- Red ring that shows between a toy cat's body and each leg. It also takes the side thrust as the leg is swung by hand, 20° each way.
- Datum: the leg's axis and the outer face of the body wall.
- The body wall is 2 mm thick, with a 20.3 mm hole. Round it is a face about 46 mm across. The wall, inside and out, falls back 0.6° above and below a ridge that runs fore and aft, level with the axis.
- A pivot 20 mm across runs through. It is screwed to the leg, and its flange lies behind the wall, 6.4 mm from the leg's flat back. The flange reaches 14 mm from the axis, and 18 mm at a tab that points up.
- The joint needs 0.4 mm end play.
- With the cat standing, the floor load tilts the leg against the body with about 25 N mm. Skidding sideways in a turn adds up to 80 N mm.
- The leg, with ring and pivot fitted, is lowered sideways into an open half of the hole, so the wall has to enter beside the ring.
- 400,000 a year.

At the axis the stack would allow a height of 6.4 − 2 − 0.4 = 4 mm. But at the flange's tab the leaning wall comes 18 × tan 0.6° = 0.19 mm nearer, which would leave only 0.2 mm of the 0.4 mm end play. So the rim and hub are 3.8 mm high, and the play at the tab is 6.4 − 2 − 3.8 − 0.19 = 0.41 mm. Red ABS, injection moulded, gives the colour without paint, and the loads are small.

The ring is 44 mm across, nearly as wide as the body's face. The tilting moment is held between the ring's edge and the far edge of the pivot's flange, with (25 + 80) / (22 + 14) = 2.9 N at each, and the leg stands steadier than on a narrow washer.

A solid ring 3.8 mm thick would cool slowly and sink. So it is a dish with a 1.6 mm floor. The flat side runs on the body, while an outer rim and an inner hub bear on the leg. The 20.2 mm bore turns freely on the pivot.

A 0.4 mm chamfer on the flat side's edge guides the body wall in as the leg is lowered. The visible outer edge is rounded by 1.2 mm.

CAD program (CadQuery, mm):

```python
"""Leg ring."""

import math
import cadquery as cq

DRAFT = 1.0
LEAD_IN = 0.4
PIVOT_D = 20
RING_D = 44
RING_H = 3.8  # leaves the end play at the flange's tab, where the wall leans nearer


def slope(degrees):
    return math.tan(math.radians(degrees))


height = RING_H
hub = RING_H

r, bore = RING_D / 2, PIVOT_D / 2 + 0.1
ring = (
    cq.Workplane("XZ")
    .polyline(
        [
            (bore, LEAD_IN),
            (bore + LEAD_IN, 0),
            (r - LEAD_IN, 0),
            (r, LEAD_IN),
            (r - height * slope(DRAFT), height),
            (r - 1.9, height),
            (r - 2, 1.6),
            (bore + 1.8, 1.6),
            (bore + 1.7, hub),
            (bore + 0.1, hub),
        ]
    )
    .close()
    .revolve(360, (0, 0, 0), (0, 1, 0))
    .edges(">Z")
    .edges(cq.selectors.RadiusNthSelector(-1))
    .fillet(1.2)
)

result = ring
```
